- Holds the battery of a camera drone and guides it onto its plug. The pilot slides the pack in and out from the front by hand.
- Datum: middle of the pack's rear lower edge; x forward, z up from the pack's base.
- Pack: 112 × 40 × 30 mm, 250 g, socket centred 12 mm up its rear face.
- Mating plug: XT60 panel type, body 15.6 × 8 mm with two cut corners, both on the right, flange 20.6 × 12 × 1.5 mm. It must take the push of plugging in.
- The body offers pockets on both sides, 2.2 mm high round z −1, open inward at y ±26 and more than 3 mm deep: 10.2 mm long at x 20, and 11 mm long at x 88.
- On the right, a boss for a 2.2 mm screw faces inward at x 54, y −22.2, z −6.5.
- Below the mouth lies a heat sink, 22 mm wide. Its flat top falls from z −4.6 at x 101.5 to z −12.6 at x 130.4.
- Load: 5 g in any direction, 12 N.
- Dry, 0 to 40 °C; 10,000 a year.

Everything follows from a pack that enters blind from the front. The side walls stand 0.2 mm off it and flare by 1.5 mm at the mouth. Four lips lie 0.2 mm over its top and reach about 2.6 mm inward, with sloped lead-ins.

A tongue in the floor, 30 × 16 × 2 mm, carries a 1.6 mm barb that catches the pack's front edge. Pressing it down bends it over 24.5 mm: 1.5 × 2 × 1.6 / 24.5² = 0.8 % strain, which ABS stands repeatedly. In glass-filled nylon the same latch would be at least twice as hard to press.

The end wall has a seat shaped to the plug's cut corners, so the plug fits only one way round. Two hooks behind the wall back up its flange against the push.

Tabs fill the side pockets. The front pair has lengthwise play, so the rear pair alone sets the position. A slotted fork takes the screw.

It is injection moulded. Cores through the floor form the lips' undersides, so no slides are needed there.

The model, in CadQuery:

```python
"""Cradle."""

import math
import cadquery as cq

WALL = 2  # floor, walls, hooks and fork
THIN = 1.5  # the latch's slits and stop
DRAFT = 1
GLUE = 0.1  # bond line round the plug
POD_CLEAR = 2.4
TAB_LENGTH = 10
TAB_REACH = 3
LUG = 16
FORK = (8, 4.5)  # fork by which the cradle is screwed to the boss on the right: width, and from the floor's underside to the screw
CRADLE_FORK = (54, 22.2)
CRADLE_LENGTH = 118
CRADLE_SIDE = 14
CRADLE_END = 22
CRADLE_WINDOWS = [(22, 0, 28, 22), (56, 0, 28, 22)]
CRADLE_TABS, CRADLE_LIPS, LIP_SIZE = [(20, 26), (88, 26)], (14, 95), (14, 2.8, 1.5)  # the lips lie over the pack: length, reach and thickness
LIP_LEAD, WALL_LEAD, BATTERY_PLAY = (6, 2.2), (6, 1.5), 0.2  # run and rise of the slopes that lead the pack in
LATCH, LATCH_PLAY, LATCH_STOP = (30, 16, 1.6), 0.5, 3.6  # length, width and barb; its stop lands on the heat sink after 2.9 of travel
BATTERY, SOCKET_SIZE, SOCKET_HEIGHT = (112, 40, 30), (15.6, 8), 12  # 3 cells, 2800 mAh; the socket is an XT60
SOCKET_FLANGE = (1.5, 20.6, 12)
SOCKET_KEY = 2.4


def tan(degrees):
    return math.tan(math.radians(degrees))


def grown(corners, by):
    """The outline of corners (u, v), moved outward."""
    points = [cq.Vector(u, v, 0) for u, v in corners]
    turn = math.copysign(1, sum(points[k - 1].cross(points[k]).z for k in range(len(points))))
    out = []
    for k, point in enumerate(points):
        before = (point - points[k - 1]).normalized()
        after = (points[(k + 1) % len(points)] - point).normalized()
        moved = point + (before + after).cross(cq.Vector(0, 0, turn)) * (by / (1 + before.dot(after)))
        out.append((moved.x, moved.y))
    return out


def symmetric(half):
    return [*half, *[(u, -v) for u, v in half[::-1]]]


def oblong(length, width, at=(0, 0)):
    """The corners of a rectangle."""
    return [(at[0] + u * length / 2, at[1] + v * width / 2) for u, v in ((-1, -1), (1, -1), (1, 1), (-1, 1))]


def prism(corners, first, last, draft=DRAFT, true_at=None):
    """The outline drawn along z from first to last, narrowing that way by the draft; it has its true size at first or true_at."""
    true_at = first if true_at is None else true_at
    lean = tan(draft) * math.copysign(1, last - first)
    return (
        cq.Workplane("XY", origin=(0, 0, first))
        .polyline(grown(corners, (true_at - first) * lean)).close()
        .workplane(offset=last - first)
        .polyline(grown(corners, (true_at - last) * lean)).close()
        .loft(ruled=True)
    )


def across(corners, first, last):
    """A prism of corners (x, z) along y."""
    return cq.Workplane("XZ", origin=(0, first, 0)).polyline(corners).close().extrude(first - last)


def deck(half_outline, tabs, windows, z):
    """A flat plate with a tab on each side at each place, and windows that save weight and pass air."""
    plate = (
        cq.Workplane("XY", origin=(0, 0, z))
        .polyline(symmetric(half_outline)).close()
        .extrude(WALL)
        .edges("|Z and >X").fillet(4)
    )
    for x, y in tabs:
        tab = cq.Workplane("XY", origin=(x, 0, z)).rect(TAB_LENGTH, 2 * (y + TAB_REACH)).extrude(WALL)
        plate = plate.union(tab.edges("|Z").fillet(1))
    for x, y, length, width in windows:
        window = cq.Workplane("XY", origin=(x, y, z)).rect(length, width).extrude(WALL)
        plate = plate.cut(window.edges("|Z").fillet(3))
    return plate


def fork(x, y, face, way):
    """A fork that stands on a frame's face at its right edge, upward (way 1) or downward."""
    width, screw = FORK[0], face + way * FORK[1]
    slot = (
        cq.Workplane("XZ", origin=(x, -y - 1, screw + way * (5 - POD_CLEAR / 2)))
        .rect(POD_CLEAR, 10)
        .extrude(-(WALL + 2))
        .edges("|Y").fillet(1.15)
    )
    return prism(oblong(width, WALL, at=(x, WALL / 2 - y)), face, screw + way * 2.5, 0.5, true_at=screw).cut(slot)


def lip_line(x, up=0, longer=0):
    """The underside of a lip, seen from the side."""
    half, (run, rise), z = LIP_SIZE[0] / 2, LIP_LEAD, BATTERY[2] + BATTERY_PLAY + up
    return [(x - half - longer, z), (x + half - run, z), (x + half + longer, z + rise * (run + longer) / run)]


def lip_windows(x):
    """The cores that form the undersides of the cradle's lips at x, through its floor."""
    (length, reach, _), inside = LIP_SIZE, BATTERY[1] / 2 + BATTERY_PLAY
    core = prism(oblong(length + 1, reach + 0.8, at=(x, inside - reach / 2 - 0.1)), -WALL - 1, 40, 0.5, true_at=BATTERY[2])
    below = across([*lip_line(x, 0, 2), (x + length, -9), (x - length, -9)], 0, 30)
    return core.intersect(below).mirror("XZ", union=True)


def cradle_side():
    """The left wall, which flares at the front and rises to its two lips."""
    (length, reach, thick), (run, flare), inside, end = LIP_SIZE, WALL_LEAD, BATTERY[1] / 2 + BATTERY_PLAY, CRADLE_LENGTH - 6
    face = [(-WALL, inside), (end - run, inside), (end, inside + flare)]
    wall = prism([*face, *[(x, y + WALL) for x, y in face[::-1]]], 0, 40, 0.5)
    ears = [corner for x in CRADLE_LIPS for corner in ((x - length / 2 - 5, CRADLE_SIDE), *lip_line(x, thick), (x + length / 2 + 3, CRADLE_SIDE))]
    side = wall.intersect(across([(-WALL, CRADLE_SIDE), *ears, (end, CRADLE_SIDE), (end, 0), (-WALL, 0)], 0, 30))
    for x in CRADLE_LIPS:
        side = side.union(across([*lip_line(x), *lip_line(x, thick)[::-1]], inside - reach, inside + 1))
    return side


def keyed_outline(grow=0):
    """The XT60's section (y, z), with its two cut corners on the right."""
    half, high = SOCKET_SIZE[0] / 2, SOCKET_SIZE[1] / 2
    return grown(symmetric([(half, high), (SOCKET_KEY - half, high), (-half, high - SOCKET_KEY)]), grow)


def socket_slot():
    """The socket's seat in the cradle's end wall, which takes it only the right way round."""
    *_, side, corner, foot = [(y, z + SOCKET_HEIGHT) for y, z in keyed_outline(GLUE)]
    return (
        cq.Workplane("YZ", origin=(-WALL - 1, 0, 0))
        .polyline([side, corner, foot, (foot[0] + 0.2, CRADLE_END + 1), (side[0] - 0.2, CRADLE_END + 1)]).close()
        .extrude(WALL + 2)
    )


def socket_keepers():
    """Two hooks behind the cradle's end wall, which take the push of the battery on the socket's flange."""
    (thick, width, _), neck = SOCKET_FLANGE, SOCKET_SIZE[0] / 2 + 0.2
    back, side = -WALL - thick - 0.2, width / 2 + 0.2
    hook = [(-1, side), (back, side), (back, neck), (back - WALL, neck), (back - WALL, side + WALL), (-1, side + WALL)]
    return prism(hook, WALL, CRADLE_END - WALL, 0.6).mirror("XZ", union=True)


def latch_stop():
    return prism(oblong(THIN, LATCH[1] - 2, at=(CRADLE_LENGTH - THIN, 0)), -WALL, -WALL - LATCH_STOP)


def make_cradle():
    outside, (latch, width, barb), catch = BATTERY[1] / 2 + BATTERY_PLAY + WALL, LATCH, BATTERY[0] + LATCH_PLAY
    lugs = [corner for x, y in CRADLE_TABS for corner in ((x - LUG, outside), (x - LUG / 2, y), (x + LUG / 2, y), (x + LUG, outside))]
    edge = [(-WALL, outside), *lugs[:-1], (CRADLE_LENGTH, outside + WALL_LEAD[1])]
    cradle = (
        deck(edge, CRADLE_TABS, CRADLE_WINDOWS, -WALL)
        .union(cradle_side().mirror("XZ", union=True))
        .union(prism(oblong(WALL, 2 * outside, at=(-WALL / 2, 0)), 0, CRADLE_END, 0.5))
    )
    for x in CRADLE_LIPS:
        cradle = cradle.cut(lip_windows(x))
    cradle = cradle.cut(socket_slot()).union(socket_keepers()).union(fork(*CRADLE_FORK, -WALL, -1))
    slits = (  # slits that free the latch
        cq.Workplane("XY", origin=(0, 0, -WALL))
        .pushPoints([(CRADLE_LENGTH - latch / 2, way * (width + THIN) / 2) for way in (1, -1)])
        .rect(latch, THIN)
        .extrude(WALL)
    )
    return (
        cradle.cut(slits)
        .union(across([(catch, 0), (CRADLE_LENGTH - 0.5, 0), (catch + 1, barb), (catch, barb)], -width / 2, width / 2))
        .union(latch_stop())
        .union(prism(oblong(1.3, 2 * outside - WALL, at=(CRADLE_LENGTH - latch - 2, 0)), -WALL, -WALL - 6.5))  # rib across the latch's root
    )


result = make_cradle()
```
